- Fixed carrier at a robot's hull: a wheel turns on its outside, and the shaft that drives the wheel turns inside it.
- Datum: the hull's side face, outward positive.
- Hull: a 27 mm bore through a pad 7.5 mm thick, with metal round it to 20 mm radius.
- Wheel: its bush has an 18 mm bore and runs from 13.9 to 33.9. A thrust washer, 28 mm outside, has its inner face at 9.6.
- Shaft: 10 mm. It needs a ball bearing 22 x 6 from −6.4, a seal 19 x 7, a plain bush 12 x 12 far out, and a sealing ring 14 x 3 at the open end.
- A disc on the shaft begins at 37.2.
- Load: 4 kN across, at 26 mm, when the robot lands on one wheel.
- Watertight to the hull, in salt water and sand.
- 400 a year.

The landing must go from wheel to hull without touching the shaft, so this is a hollow cantilever. It is 17.92 mm outside, for a running fit, and 12 mm inside. At its root, 16.4 mm from the load, it sees 65.6 N m / 451 mm³ = 145 MPa, far below what 7075 bears. Hard anodising gives the plastic bush a hard track to run on.

Further in it grows to 27 mm, which backs the thrust washer. A 40 mm flange takes four M3 screws, and a spigot 6.4 mm long centres it in the hull's bore. An O-ring groove in the spigot keeps water out.

The bores step down from the hull side: 22 mm for the bearing, 19 for the seal, 12 for the bush. A 14 mm seat at the tip takes the sealing ring. It ends at 36.8, clear of the turning disc by 0.4 mm. All of it is turned; only the screw holes are drilled.

The part in build123d (millimetres):

```python
"""Bearing housing."""

import math
from build123d import *

def stepped(*steps, start=0.0, bore=False):
    """The (radius, z) corners of a turned outline. A step is diameter, length and the chamfers at its two ends."""
    points, z, way = [], start, 1 if bore else -1
    for d, length, first, last in steps:
        r, end = d / 2, z + length
        points += [(r + way * first, z), (r, z + first)] if first else [(r, z)]
        points += [(r, end - last), (r + way * last, end)] if last else [(r, end)]
        z = end
    return points


def polar(radius, count, first=0):
    return [(radius * math.cos(a), radius * math.sin(a)) for a in (math.radians(first + 360 * k / count) for k in range(count))]


CLEAR = {2: 2.4, 2.5: 2.9, 3: 3.4, 4: 4.5}  # ISO 273 clearance holes
PLAY = 0.03  # a running fit of metal in metal; it comes off the shaft
CORD_ROOM = 1.15
CORD_GROOVE = 1.9
HALF_W = 59
FLANGE_D = 40
FLANGE_T = 3.5
SPIGOT_D = 27
SPIGOT_L = 6.4
BOLTS = polar(17, 4, 45)
SPIGOT_GROOVE = (SPIGOT_D - 2 * CORD_ROOM, -4.1, CORD_GROOVE)
SHAFT_D = 10
BEARING_D, BEARING_W, SEAL_D, SEAL_W, SEAL_GAP = 22, 6, 19, 7, 0.5  # bearing 6900, seal DIN 3760 10 x 19 x 7
BEARING_X = HALF_W - SPIGOT_L
REAR_SEAL_X = BEARING_X + BEARING_W + SEAL_GAP
STUB_D = 18
STUB_BORE = 12
BUSH_PLAY = 0.08
WHEEL_BUSH_L = 20
WIPER_D = {SHAFT_D: 14, STUB_D: 24}
WIPER_SEAT = 3.2
THRUST_X, THRUST_T, END_FLOAT = 68.6, 1, 0.1
NAVE_X = THRUST_X + THRUST_T + END_FLOAT
NAVE_L = WHEEL_BUSH_L + 2 * WIPER_SEAT
NAVE_D = 27
NAVE_END = NAVE_X + NAVE_L
STUB_ROOT = [(SPIGOT_D - PLAY, SPIGOT_L, 0.5, 0), (FLANGE_D, FLANGE_T, 0.3, 0.3), (NAVE_D, THRUST_X - HALF_W - FLANGE_T, 0, 0.3)]
STUB_TIP = (WIPER_D[SHAFT_D], WIPER_SEAT, 0, 0.3)
HOUSING_END = NAVE_END - 0.3
HOUSING_OUT = stepped(*STUB_ROOT, (STUB_D - BUSH_PLAY, HOUSING_END - THRUST_X, 0, 0.4), start=-SPIGOT_L)
HOUSING_IN = stepped((BEARING_D, BEARING_W, 0.5, 0), (SEAL_D, SEAL_GAP + SEAL_W, 0.3, 0), (STUB_BORE, HOUSING_END - WIPER_SEAT - REAR_SEAL_X - SEAL_W, 0.4, 0.4), STUB_TIP,
                     start=-SPIGOT_L, bore=True)


def half_section(outside, inside=None):
    """What is revolved about z: between a turned outline and a bore, or the axis."""
    inside = inside or [(0, outside[0][1]), (0, outside[-1][1])]
    with BuildSketch(Plane.XZ) as section:
        Polygon(*outside, *inside[::-1], align=None)
    return section.sketch


def ring_section(outside, bore, height, start=0.0):
    return half_section(stepped((outside, height, 0, 0), start=start), stepped((bore, height, 0, 0), start=start))


def stub(outside, inside, *grooves):
    with BuildPart() as piece:
        revolve(half_section(outside, inside), Axis.Z)
        for d, start, width in grooves:
            revolve(ring_section(FLANGE_D, d, width, start), Axis.Z, mode=Mode.SUBTRACT)
        with Locations(*BOLTS):
            Hole(CLEAR[3] / 2)
    return piece.part


result = stub(HOUSING_OUT, HOUSING_IN, SPIGOT_GROOVE)
```
